Wanted: the front wheel of a light kit car, which pupils also use as a pulley for 1.5 mm cord.

It pushes onto an acetal axle with a cross section, 7.7 mm over ribs 2.3 mm thick. Datum is the round shoulder on the axle, 7.85 mm across, that stops the wheel. The axle goes on 7.65 mm past it. The shoulder is 5.35 mm from the car's centre plane, and the rod that carries the axle ends 0.35 mm inboard of it. A flat-bottomed motor unit hangs 20 mm above the axle and reaches out over the wheel.

The wheel carries about 0.4 N. It should go on and off by hand with about 20 N, many times over, without working loose. A large diameter saves thrust, and a wide stance helps the car stay upright. Two per car, 40,000 a year, indoor use.

The motor unit limits the radius to under 20 mm. A diameter of 33 mm leaves 3.5 mm above the wheel.

It is moulded in ABS, with two slides for the groove. The groove opens 2 mm wide and is 2.4 mm deep, so the cord drops below the rim.

A solid boss pressed on the axle would depend on hundredths of a millimetre and soon wear. Here four fingers, 9.8 mm across together, stand on the boss's floor inside a ring of 14.5 mm. Slots of 2.4 mm part them, and low beads pinch the axle's ribs by 0.1 mm. The fingers give, so the grip stays moderate.

The boss is 10 mm long and covers the axle's end. The 4 mm rim starts 3.25 mm out from the shoulder, which puts the middle of the tread 10.6 mm from the car's centre plane. The web is 2.2 mm thick to save weight.

The model, in CadQuery:

```python
"""Small pulley."""

import math
import cadquery as cq

DRAFT = 0.6
LEAD_IN = 0.3
SPRUNG_GRIP = 0.1  # interference on the ribs or beads of a wall or finger that springs
BEAD_L, BEAD_RUN = 0.5, 1.2  # crest and ramps of the low beads on fingers, which strip out of their moulds
INSIDE_R = 0.5  # at the floors of pockets
CROSS_SLOT = 2.4
CROSS_RIB = 2.3
FINGER_D = 9.8  # over the four sprung fingers that stand between the slots of a boss or hub
PINCH_AT, PINCH_W = 2.9, 0.8  # their beads, which pinch each rib: on and off with 20 N
CROSS_R = 0.6
BOSS_D, BOSS_RECESS_D, BOSS_RECESS = 14.5, 12.3, 0.6
BOSS_SLOT_L = 11.2
BOSS_POCKET_D, BOSS_POCKET_AT = 2, 4.35
BOSS_FLOOR, BOSS_PINCH = 2.4, 4.8  # heights of the fingers' roots and of their beads
FLANGE, GROOVE_DEPTH, GROOVE_ROOT = 1, 2.4, 1
RIM_DEPTH = 4.2
RIM_EDGE = 0.3
SMALL = dict(d=33, boss=10, rim=(3.25, 7.25), web=(4.15, 6.35), hole_d=3, hole_at=9.5, holes=1)


def slope(angle):
    return math.tan(math.radians(angle))


def span(middle, width):
    return (middle - width / 2, middle + width / 2)


def rounded(*corners):
    """An outline from its corners (x, y), or (x, y, fillet) where one is rounded."""
    points = [corner[:2] for corner in corners]
    outline = cq.Sketch().polygon(points + points[:1])
    for corner in corners:
        if corner[2:]:
            nearest = cq.selectors.NearestToPointSelector((corner[0], corner[1], 0))
            outline = outline.reset().vertices(nearest).fillet(corner[2])
    return outline.reset()


def turned(*profile):
    """A round body about z, from its corners (radius, z)."""
    return cq.Workplane("XZ").placeSketch(rounded(*profile)).revolve(360, (0, 0, 0), (0, 1, 0))


def pin(d, z, draft=DRAFT):
    """A round boss or core pin, which narrows by its draft from z[0] to z[1]."""
    end = (d / 2 - abs(z[1] - z[0]) * slope(draft), z[1])
    return turned((0, z[0]), (d / 2, z[0]), end, (0, z[1]))


def cross(length, rib):
    """The section of a cross axle, or of the slots that take one."""
    a, b = length / 2, rib / 2
    return rounded(
        (a, -b), (a, b), (b, b, CROSS_R),
        (b, a), (-b, a), (-b, b, CROSS_R),
        (-a, b), (-a, -b), (-b, -b, CROSS_R),
        (-b, -a), (b, -a), (b, -b, CROSS_R),
    )


def cross_slots(z, guide, pinch):
    """Slots for a cross axle from z[0] to z[1], flared from a short guide to both mouths. They part four fingers, whose beads lie at the height pinch."""
    seat = span(guide, BOSS_FLOOR / 2)
    section = cross(BOSS_SLOT_L, CROSS_SLOT)
    slots = cq.Workplane("XY", origin=(0, 0, seat[0])).placeSketch(section).extrude(seat[1] - seat[0])
    for start, mouth in zip(seat, z):
        flare = 2 * max(abs(mouth - start) * slope(DRAFT), LEAD_IN / 2)
        flared = cross(BOSS_SLOT_L + flare, CROSS_SLOT + flare)
        slots = slots.union(
            cq.Workplane("XY", origin=(0, 0, start))
            .placeSketch(section, flared.moved(cq.Location(cq.Vector(0, 0, mouth - start))))
            .loft(ruled=True)
        )
    wall, crest, half = (CROSS_SLOT + LEAD_IN) / 2, (CROSS_RIB - SPRUNG_GRIP) / 2, BEAD_L / 2
    beads = (
        cq.Workplane("YZ", origin=(PINCH_AT, 0, 0))
        .polyline([(wall, pinch - half - BEAD_RUN), (wall, pinch + half + BEAD_RUN), (crest, pinch + half), (crest, pinch - half)])
        .close()
        .extrude(PINCH_W / 2, both=True)
    )
    beads = beads.union(beads.mirror("XZ", (0, 0, 0)))
    for i in range(4):
        slots = slots.cut(beads.rotate((0, 0, 0), (0, 0, 1), 90 * i))
    return slots


def pulley(d, boss, rim, web, hole_d, hole_at, holes):
    r, middle, inner, hub = d / 2, sum(rim) / 2, d / 2 - RIM_DEPTH, BOSS_D / 2
    lean = lambda a, b: abs(a - b) * slope(2 * DRAFT)
    inner_face = [(hub, 0), (hub + lean(0, web[0]), web[0], INSIDE_R), (inner - lean(rim[0], web[0]), web[0], INSIDE_R), (inner, rim[0])]
    tread = [(r, rim[0], RIM_EDGE), (r, rim[0] + FLANGE, RIM_EDGE), (r - GROOVE_DEPTH, middle - GROOVE_ROOT / 2, RIM_EDGE),
             (r - GROOVE_DEPTH, middle + GROOVE_ROOT / 2, RIM_EDGE), (r, rim[1] - FLANGE, RIM_EDGE), (r, rim[1], RIM_EDGE)]
    recess = [(inner, rim[1]), (inner - lean(rim[1], web[1]), web[1], INSIDE_R)]
    wheel = turned((0, 0), *inner_face, *tread, *recess, (hub + lean(boss, web[1]), web[1], INSIDE_R), (hub, boss), (0, boss))
    # The boss is a ring round four hollow-backed fingers, which spring on its floor.
    wheel = (
        wheel.cut(pin(BOSS_RECESS_D, (boss, BOSS_FLOOR)))
        .union(pin(FINGER_D, (BOSS_FLOOR, boss - BOSS_RECESS), 2 * DRAFT))
        .cut(cross_slots((0, boss), BOSS_FLOOR / 2, BOSS_PINCH))
    )
    pocket = pin(BOSS_POCKET_D, (boss, BOSS_PINCH)).translate((BOSS_POCKET_AT, 0, 0))
    for i in range(4):
        wheel = wheel.cut(pocket.rotate((0, 0, 0), (0, 0, 1), 45 + 90 * i))
    return wheel.cut(cq.Workplane("XY").polarArray(hole_at, 0, 360, holes).circle(hole_d / 2).extrude(boss))


result = pulley(**SMALL)
```
